This short shaft carries a band pulley on a toy gearmotor, and a child pushes it in and pulls it out by hand.

Measure along the axis from the motor's face, outward positive. The motor's output has a cross-shaped socket with its floor at −5.4 mm and its mouth at −0.3 mm. The pulley sits from 0.6 to 8.0 mm and has the same cross-shaped bore. Both are 4.13 mm across with slots 1.53 mm wide where they grip, and open slightly towards their mouths.

The motor gives up to 0.064 N m when the pulley is held. The band pulls sideways with 1.5 N at the pulley's middle. The shaft turns at about 150 rpm, indoors and dry. It must hold both pieces without any other fastening. Quantity: 40,000 a year.

Torque and grip are kept apart. A cross 4.05 mm over ribs 1.45 mm thick slides in the bores, even when shaft and bore are each 0.036 mm out, and its ribs carry the torque. Pads on two of the ribs grip. A plain round pin would have to rely on friction.

A cross that gripped along its whole length would be too tight for a child. At 4.2 mm over ribs of 1.6 mm it would overlap the bores by 0.07 mm, which gives about 13.5 MPa in the pulley's ABS boss, 7.4 mm across. The ribs' tips would bear on half of the bore's round over 4.8 mm, about 32 mm², so at a friction of 0.2 they alone would take some 85 N to push in, and the ribs' flanks would add to that. So two opposite ribs have pads on their tips, 1 mm long with sloped ends and 1.2 mm wide, centred 1.7 mm from each end of the shaft and 4.22 mm across: one pair grips in the socket, the other in the pulley. On so small a spot shaft and boss spring with roughly 1000 N/mm a side, so 0.045 mm a side presses with 45 N. At a friction of 0.2 that takes about 18 N to push in, and 4 to 32 N over the scatter. The stiffness is an estimate, so the pads are cut shallow in the mould at first and deepened until the shaft holds. The cross's play lets the shaft lean by about 1.2° in the socket, and the pulley by about 0.8° on the shaft. Together that moves the rim of the 29.5 mm pulley by some 0.5 mm, within its gap of 0.6 mm to the motor. With shaft and bores each 0.036 mm out on the loose side it could be 0.9 mm, and the rim would rub on the motor, so the first shafts are also tried in the loosest bores.

Treating the cross as thin ribs, 64 N mm × 1.45 / 6.8 mm⁴ gives about 14 MPa of shear, which acetal takes. It is also slippery and tough enough for repeated fitting. The band's 1.5 N acts 9.7 mm from the socket's floor, which gives at most about 4 MPa of bending.

From the socket floor to the pulley's outer face is 13.4 mm. At 14 mm long the shaft seats fully and stands about 0.6 mm proud of the pulley. Both ends are chamfered at the ribs' tips, which centres the shaft in the bore. The ribs' flanks have no lead-in and need none: 1.45 mm meets 1.59 mm at the socket's mouth and 1.56 mm at the pulley's, where ribs of 1.6 mm would catch.

It is injection moulded lying in the parting with one pair of ribs and gated on its end, so no gate mark spoils the fit. The pads stand on the other pair, clear of the parting line.

CAD program (FreeCAD, mm):

```python
"""Shaft 14, along z from its inner end: z = 0 lies on the socket's floor, 5.4 mm inside the motor's face."""

import FreeCAD as App
import Part
from FreeCAD import Vector

SHAFT, SHAFT_RIB = 4.05, 1.45  # cross section; slides in the bores
PAD, PAD_WIDTH, PAD_LENGTH, PAD_SLOPE = 4.22, 1.2, 1, 0.2  # size across a pair of pads, which grips; each pad's width, length and sloped ends
PAD_AT = 1.7  # from each end of the shaft to the middle of its pads


def turned(profile):
    """A body of revolution about z from its (radius, z) outline. Its seam lies at 45 degrees, between the ribs."""
    points = [Vector(x, 0, z) for x, z in profile]
    face = Part.Face(Part.makePolygon(points + points[:1]))
    body = face.revolve(Vector(0, 0, 0), Vector(0, 0, 1), 360)
    return body.rotated(Vector(0, 0, 0), Vector(0, 0, 1), 45)


def cross(length):
    """Two crossed ribs, longer than the shaft is wide."""
    along_x = Part.makeBox(2 * SHAFT, SHAFT_RIB, length, Vector(-SHAFT, -SHAFT_RIB / 2, 0))
    along_y = Part.makeBox(SHAFT_RIB, 2 * SHAFT, length, Vector(-SHAFT_RIB / 2, -SHAFT, 0))
    return along_x.fuse(along_y).removeSplitter()


def pad_pair():
    """Pads on the tips of the two ribs along y, about z = 0. Their slopes begin inside the ribs, to join them cleanly."""
    inside, flat, end = SHAFT - PAD / 2, PAD_LENGTH / 2 - PAD_SLOPE, PAD_LENGTH / 2 + PAD_SLOPE
    body = turned([(0, -end), (inside, -end), (PAD / 2, -flat), (PAD / 2, flat), (inside, end), (0, end)])
    return body.common(Part.makeBox(PAD_WIDTH, 2 * PAD, 2 * PAD, Vector(-PAD_WIDTH / 2, -PAD, -PAD)))


SHAFTS = (14, 24, 40, 49, 77, 110, 133)
length = SHAFTS[0]

pads, r = pad_pair(), SHAFT / 2
ends = turned([(0, 0), (r - 0.4, 0), (r, 0.4), (r, length - 0.4), (r - 0.4, length), (0, length)])
part = cross(length).common(ends)
for z in (PAD_AT, length - PAD_AT):  # in the socket, and in the pulley
    part = part.fuse(pads.translated(Vector(0, 0, z)))

result = part.removeSplitter()
Part.show(result)
```
